Behind the rubber ring of a vacuum cup sits this rigid disc, which passes 660 N to a lifter's G1/4 fitting (12 mm of thread, 19 mm gasket) at its centre and has a second G1/4 port 22 mm off it. With heights from the disc's underside, the ring has a 77.8 mm bore that must be stretched to seal; a collar whose hook hangs from 10.4 down to 6.4 mm, 63 mm inside and 72.6 to 74.6 mm outside; a floor that rises 1.2 mm outside 60 mm and is thinned to a membrane, which must flex, between 25.8 and 35.6 mm across; a boss 24.4 mm across and 3.4 mm high, with a 16.2 mm bead from 1.7 mm up and an 18.2 mm bore below it; and a 6 mm key, 3 mm high, 25 mm out and, seen from above, 90° clockwise from the second port. The limit is 150 g, and the shop makes 5,000 a year on lathes without face-grooving tools.

The mass limit points to aluminium: 47 cm³ of 6061-T6 weighs 127 g, where steel would weigh 370 g. The disc is turned from bar, and the mill cuts both face grooves.

- **Rim.** A 79 mm flange stretches the ring's bore by 0.6 mm a side. Its ridge leans at 76° over the hook. The groove's mouth is 6.2 mm wide, so a 6 mm dovetail cutter can enter.
- **Strength.** With all 660 N on the ridge, the 5.2 mm flange sees about 5 MPa.
- **Thickness.** The 14 mm gives a 1 mm gasket seat and 13 mm of threaded hole for the fitting.
- **Hub.** An 18.2 mm barb under a 16.6 mm neck catches the bead. The recess is 28.8 mm across, which leaves 1 mm of wall beside the second port's thread.
- **Keyway.** It is 6.2 mm wide and runs out from the hub's recess, so it also lets in the 6 mm cutter that undercuts the barb.

The part in build123d (millimetres):

```python
"""Support disc."""

import math
from build123d import *

PORT_OFFSET = 22
THREAD_D = 13.157
PORT_MOUTH_D = 14
DISC_T = 14  # the second port's thread runs right through
TOP_D = 61
TOP_CHAMFER = 0.8
SEAT_D = 22  # takes the gasket of a G1/4 fitting; its flank slopes at 45 degrees
SEAT_DEPTH = 1
EDGE_BREAK = 0.3
SEAT_CORNER_R = 0.4
FLANGE_D = 79
FLANGE_CHAMFER = 0.8  # leads the flange under the collar
RIDGE_H = 10.4
RIDGE_R = 0.5
GROOVE_H = 6.4  # floor of the groove behind the ridge
GROOVE_W = 6.2  # mouth of that groove, wide enough to admit a 6 mm dovetail cutter
DOVETAIL_ANGLE = 76  # the ridge leans over the collar's hook
STEP_D = 60  # outside this the underside is relieved for the step in the rubber floor
STEP_H = 1.2
HUB_D = 18.2  # over its barb
LEAD_ANGLE = 30  # of the cones on hub and rubber boss, which start the snap
HUB_LEAD = 1.3  # height of the hub's cone
BARB = 0.8  # square shoulder behind that cone
BARB_H = 1.5
RECESS_D = 28.8  # leaves 1 mm of wall beside the second port's thread
RECESS_DEPTH = 4
RECESS_STEP_D = 36  # lets the membrane flex, and vents the recess into the second port
RECESS_STEP_DEPTH = 0.6
KEYWAY_W = 6.2  # runs out from the hub, and so also admits the 6 mm cutter for the barb
KEYWAY_END = 25.5  # centre of its round end
LEAN = 1 / math.tan(math.radians(DOVETAIL_ANGLE))
DOVETAIL_CHAMFER = EDGE_BREAK * (1 + LEAN)  # width of the 45 degree lead-in on a leaning flank
RIDGE_D = TOP_D + 2 * GROOVE_W  # inside the ridge
RIDGE_FOOT_D = RIDGE_D + 2 * LEAN * (RIDGE_H - GROOVE_H)
HUB_NECK_D = HUB_D - 2 * BARB
LEAD_SLOPE = math.tan(math.radians(LEAD_ANGLE))
KEYWAY_START = (HUB_D + KEYWAY_W) / 2 + 0.1


def rounded_outline(corners):
    """A closed half section through corners (r, z) or (r, z, fillet radius)."""
    with BuildSketch() as section:
        Polygon(*[c[:2] for c in corners], align=None)
        for r, z, radius in [c for c in corners if len(c) == 3]:
            fillet(section.vertices().sort_by_distance((r, z, 0))[0], radius)
    return section.sketch


def disc_section():
    """Half section of the support disc, without its ports."""
    seat_z = DISC_T - SEAT_DEPTH
    return rounded_outline([
        # barbed hub in a stepped recess
        (0, 0),
        (HUB_D / 2 - LEAD_SLOPE * HUB_LEAD, 0),
        (HUB_D / 2, HUB_LEAD),
        (HUB_D / 2, BARB_H),
        (HUB_NECK_D / 2, BARB_H),
        (HUB_NECK_D / 2, RECESS_DEPTH),
        (RECESS_D / 2, RECESS_DEPTH),
        (RECESS_D / 2, RECESS_STEP_DEPTH),
        (RECESS_STEP_D / 2, RECESS_STEP_DEPTH),
        (RECESS_STEP_D / 2, 0),
        # flange
        (STEP_D / 2, 0),
        (STEP_D / 2 + STEP_H, STEP_H),
        (FLANGE_D / 2 - FLANGE_CHAMFER, STEP_H),
        (FLANGE_D / 2, STEP_H + FLANGE_CHAMFER),
        # ridge and groove
        (FLANGE_D / 2, RIDGE_H, RIDGE_R),
        (RIDGE_D / 2 + DOVETAIL_CHAMFER, RIDGE_H),
        (RIDGE_D / 2 + LEAN * EDGE_BREAK, RIDGE_H - EDGE_BREAK),
        (RIDGE_FOOT_D / 2, GROOVE_H),
        (TOP_D / 2, GROOVE_H),
        # top and gasket seat
        (TOP_D / 2, DISC_T - TOP_CHAMFER),
        (TOP_D / 2 - TOP_CHAMFER, DISC_T),
        (SEAT_D / 2, DISC_T),
        (SEAT_D / 2 - SEAT_DEPTH, seat_z, SEAT_CORNER_R),
        (0, seat_z),
    ])


section = disc_section()
with BuildPart() as disc:
    with BuildSketch(Plane.XZ):
        add(section)
    revolve(axis=Axis.Z)
    with BuildSketch():
        with Locations(((KEYWAY_START + KEYWAY_END) / 2, 0)):
            SlotCenterToCenter(KEYWAY_END - KEYWAY_START, KEYWAY_W)
    extrude(amount=RECESS_DEPTH, mode=Mode.SUBTRACT)
    for y, top in ((0, DISC_T - SEAT_DEPTH), (PORT_OFFSET, DISC_T)):
        with Locations(Pos(0, y, top), Pos(0, y, 0) * Rot(180, 0, 0)):
            CounterSinkHole(THREAD_D / 2, PORT_MOUTH_D / 2, counter_sink_angle=90)

result = disc.part
```
